- Does two jobs at the rear of a model helicopter's swashplate: it is the ball that a servo's link snaps onto, and the pin that keeps the ring from turning.
- Datum: ball centre, z outward from the ring.
- The link's socket fits a 5 mm ball. Its eye is 2.2 mm thick and has to pass over the pin.
- The ring offers an M3 thread through a lug 4 mm thick, with its outer face at z = −5 mm.
- A fixed guide with a 3.1 mm slot stands between z = 5 and about 11. The pin slides and tilts in it by up to 15 degrees.
- The link pushes or pulls with up to 83 N across the axis.
- Quantity: 1,000 a year, run dry.

Ball, pin and stud share one axis, so I turn them as one piece from 42CrMo4 hexagon bar, 5.5 mm across flats. What is left of the hexagon forms a collar at the lug's face. A socket passed over the pin tightens it there.

The stud is M3, 4 mm long with a 1 mm relief under the collar, so the collar seats fully.

Between collar and ball the neck is 2.8 mm, which lets the link tilt. Weakest is the relief, 2.3 mm: 83 N x 5 mm gives at most 350 MPa, below this steel's yield.

The pin is 3 mm, with 0.1 mm of play in the slot, and is thin enough for the link's eye to pass. It ends at z = 19.5, so it stays in the guide when the ring tilts. A chamfer helps it in.

It is turned in two holdings: first pin and half the ball, then neck and thread. It is blackened against rust.

CAD program (CadQuery, mm):

```python
"""Guide pin. The rear link ball, with the pin that runs in the guide."""

import math

import cadquery as cq

BALL_D = 5
BALL_H = 5
LUG_T = 4
PIN_STUD, PIN_FLATS, PIN_NECK = 3, 5.5, 2.8  # the guide pin's thread, hexagon and neck
PIN_D = 3
GUIDE_PIN = [(0, -BALL_H - LUG_T), (PIN_STUD / 2, -BALL_H - LUG_T), (PIN_STUD / 2, -BALL_H - 1), (1.15, -BALL_H - 1), (1.15, -BALL_H), (3.2, -BALL_H), (3.2, -4),
             (PIN_NECK / 2, -2.4), (PIN_NECK / 2, 0), (PIN_D / 2, 1), (PIN_D / 2, 19), (PIN_D / 2 - 0.5, 19.5), (0, 19.5)]


def turned(profile):
    """A solid turned about z."""
    return cq.Workplane("XZ").polyline(profile).close().revolve(360, (0, 0, 0), (0, 1, 0))


# for the socket that tightens it on its shoulder
hexagon = cq.Workplane("XY").polygon(6, PIN_FLATS / math.cos(math.pi / 6)).extrude(20, both=True)

pin = (
    turned(GUIDE_PIN)
    .intersect(hexagon)
    .union(cq.Workplane("XY").sphere(BALL_D / 2))
)

result = pin
```
